- Middle reduction in a small gearbox. It turns freely on a 2 mm steel axle that itself turns slowly.
- Heights in mm from the motor's axis.
- Driven by a 16-tooth pinion, module 0.5, profile shift +0.1, full teeth from −2.8 to 0.8, axis 11 away.
- Drives a 30-tooth wheel, module 0.5, shift −0.2, height 3.1 to 4.7, also 11 away. That wheel is slid on from above.
- Below: a 5 mm spacer ends at −1.4, and crown teeth beside it reach up to −1.8.
- Above: a hub starts at 5.2.
- 7.8 N mm at stall, about 910 rpm, greased.
- 200,000 a year.

At module 0.5 and 11 mm between axes, each pair must have 44 teeth. That gives 28 teeth against the 16 and 14 against the 30, so the gear's two tooth counts follow directly.

Fourteen teeth would be undercut without correction. A shift of +0.2 avoids it and matches the mating wheel's −0.2. The 28-tooth wheel takes −0.1 for the same match.

The wheel lies from −1.3 to 0.8, which is 0.5 mm above the crown teeth. The pinion runs on to 5.1 and leaves 0.1 mm under the hub. Its upper tooth ends are chamfered by 0.4 mm to let the next wheel in. At stall it carries 7.8 / 3.5 = 2.2 N, or about 9 MPa at the tooth roots.

Acetal, moulded in one piece, suits the load and the 2.15 mm running bore. The gate sits in a 0.4 mm well in the lower face, outside the spacer.

The model, in FreeCAD:

```python
"""Second gear."""

import math
import FreeCAD as App
import Part
from FreeCAD import Vector

SIDES = (-1, 1)  # right, left
GEAR_BORE = 2.15
LEAD_IN, TOOTH_LEAD_IN = 0.3, 0.4  # chamfers of the bore's lower mouth, and of the tooth ends that slide into mesh
MODULE, PRESSURE_ANGLE, TOOTH_THINNING, ROOT_DISH = 0.5, 20, 0.04, 0.1
SECOND_WHEEL = (28, -0.1, 1, 1.25)
SECOND_PINION = (14, 0.2, 1, 1.25)
GATE_R, GATE_WELL_D, GATE_SINK = 4.6, 2.2, 0.4  # the gate's stub stays in a well of the web, clear of all running faces
SECOND_Z = (-1.3, 0.8, 5.1)  # wheel, pinion, end


def lead_in(d, z):
    """The chamfer at the mouth of a bore that runs up from z."""
    return Part.makeCone(d / 2 + LEAD_IN, d / 2 - 0.2, LEAD_IN + 0.2, Vector(0, 0, z))


def spur(teeth, shift, addendum, dedendum, z):
    """An involute outline; each flank is one arc through three points of the involute."""
    angle, pitch_r = math.radians(PRESSURE_ANGLE), MODULE * teeth / 2
    base, tip, root = pitch_r * math.cos(angle), pitch_r + MODULE * (addendum + shift), pitch_r - MODULE * (dedendum - shift)
    thickness, foot = MODULE * (math.pi / 2 + 2 * shift * math.tan(angle)) - TOOTH_THINNING, max(base, root + ROOT_DISH)

    def flank(r, tooth, side):
        roll = math.acos(min(base / r, 1))
        a = 2 * math.pi * tooth / teeth + side * (thickness / (2 * pitch_r) + math.tan(angle) - angle - math.tan(roll) + roll)
        return Vector(r * math.cos(a), r * math.sin(a), z)

    def flank_edges(tooth, side):
        """The edges of one flank, from the root up to the tip."""
        edges = []
        if root + ROOT_DISH < base:
            edges.append(Part.LineSegment(flank(root + ROOT_DISH, tooth, side), flank(base, tooth, side)).toShape())
        edges.append(Part.Arc(*(flank(r, tooth, side) for r in (foot, (foot + tip) / 2, tip))).toShape())
        return edges

    edges = []
    for k in range(teeth):
        right, left = (flank_edges(k, side) for side in SIDES)
        edges += right
        edges.append(Part.LineSegment(flank(tip, k, -1), flank(tip, k, 1)).toShape())
        edges += reversed(left)
        edges.append(Part.Arc(flank(root + ROOT_DISH, k, 1), flank(root, k + 0.5, 0), flank(root + ROOT_DISH, k + 1, -1)).toShape())
    return Part.Face(Part.Wire(edges))


def toothed(gear, z0, z1):
    return spur(*gear, z0).extrude(Vector(0, 0, z1 - z0))


def entering(gear, z0, z1):
    """A pinion whose upper tooth ends are chamfered, so that the next wheel slides into mesh."""
    teeth, shift, addendum, _ = gear
    tip = MODULE * (teeth / 2 + addendum + shift)
    corners = [
        Vector(tip - TOOTH_LEAD_IN, 0, z1),
        Vector(tip + 1, 0, z1),
        Vector(tip + 1, 0, z1 - TOOTH_LEAD_IN - 1),
    ]
    profile = Part.Face(Part.makePolygon(corners + corners[:1]))
    ring = profile.revolve(Vector(0, 0, 0), Vector(0, 0, 1), 360)
    ring.rotate(Vector(0, 0, 0), Vector(0, 0, 1), 180 / teeth)  # its seam lies in a tooth gap
    return toothed(gear, z0, z1).cut(ring)


def running_bore(z0, z1):
    bore = Part.makeCylinder(GEAR_BORE / 2, z1 - z0, Vector(0, 0, z0))
    return bore.fuse(lead_in(GEAR_BORE, z0))


def gate_well(z):
    return Part.makeCone(GATE_WELL_D / 2, GATE_WELL_D / 2 - 0.2, GATE_SINK, Vector(GATE_R, 0, z))


wheel = SECOND_WHEEL
pinion = SECOND_PINION
heights = SECOND_Z

gear = toothed(wheel, *heights[:2]).fuse(entering(pinion, *heights[1:]))
gear = gear.cut(running_bore(*heights[::2])).cut(gate_well(heights[0]))

result = gear.removeSplitter()
Part.show(result)
```
